2,000 a year, please, of the piece that links a shoe harness to the leg of a wearable seat. The wearer should free his shoe by hand, with about 50 N.

Datum: the outer face of the stirrup's end, pushed out against your part, with z pointing away from the shoe.

The stirrup's end is 3.6 mm thick and rounded to about 28 mm. It is a nylon fork: a round eye 11.13 mm across at mid-thickness, entered sideways past two barbs 10.36 mm apart. The fork can spring open. The harness straps lie just inside it, from z −4.

A smooth 7 mm acetal stud comes from the straps along the eye's axis and ends at z 2.25. It must turn freely with the shoe. A washer, 9 mm across and 0.8 mm thick, and a screw head on its end reach z 5.95. They hold the stud in your part, and should not catch on anything. Dirt and splashes are usual.

The piece is a snap for the fork and a bearing for the stud, so I mould it in acetal, which slides well on nylon and needs no grease. The stud is acetal too, though, and plain acetal squeaks and wears on itself, so the clip must be moulded in a PTFE-filled grade.

Its neck is 10.98 mm across at its middle and 4 mm long. It turns the fork's barbs into a snap, spreading them by 0.62 mm on the way in, then sits in the eye with 0.15 mm of play. The length leaves 0.4 mm beside the 3.6 mm stirrup.

Outside is a cap of 22 × 24 mm, which keeps the stirrup from slipping off sideways and stays within its rounded end. The cap is 6 mm high, just enough to sink the screw's head, and has rounded edges.

The stud's bore is 7.25 mm. The well's floor is at 2.1 mm, 0.15 mm below the stud's end, so the screw clamps the washer to the stud and not to the clip. The washer laps the floor by 0.9 mm all round. The cap is hollowed round the well, and the mould parts at its rim.

The part in CadQuery (millimetres):

```python
"""Shoe clip. Drawn from the face that lies on the stirrup; its neck points down, and the shoe stud turns in it."""

import math
import cadquery as cq

DRAFT = 1
PLAY = 0.25
STIRRUP_T = 3.6
SHOE_PIVOT = (57.5, 130, 48)
CLIP = (22, 24, 6)
CLIP_NECK = 11
STUD_D = 7
CLIP_FLOOR = 2.1
SHOE_STRAP_X = SHOE_PIVOT[0] - STIRRUP_T / 2 - 0.2  # the end of the clip's neck
CLIP_FACE = SHOE_STRAP_X + STIRRUP_T + 0.4
FAR = 80


def slope(degrees):
    return math.tan(math.radians(degrees))


def post(d, start, end, draft):
    """A round boss or hole along Z, d across at start; it widens toward end by draft."""
    length = end - start
    return cq.Workplane(obj=cq.Solid.makeCone(d / 2, d / 2 + length * slope(draft), length, cq.Vector(0, 0, start)))


w, h, t = CLIP
clip = (
    cq.Workplane("XY")
    .placeSketch(cq.Sketch().rect(w, h).vertices().fillet(6))
    .extrude(t, taper=3)
    .faces(">Z")
    .edges()
    .fillet(1.5)
)
pocket = (
    cq.Workplane("XY")
    .placeSketch(cq.Sketch().rect(w - 5, h - 5).vertices().fillet(3.5))
    .extrude(t - 2.4, taper=3)
)
clip = (
    clip.cut(pocket)
    .union(post(CLIP_NECK + 2, 0, t - 2, DRAFT))
    .union(post(CLIP_NECK - 0.06, SHOE_STRAP_X - CLIP_FACE, 0.5, 0.5))
)
# Bore, and the well for the screw's head
clip = clip.cut(cq.Workplane("XY").circle((STUD_D + PLAY) / 2).extrude(FAR, both=True))
clip = clip.cut(post(9.6, CLIP_FLOOR, t, DRAFT))

result = clip
```
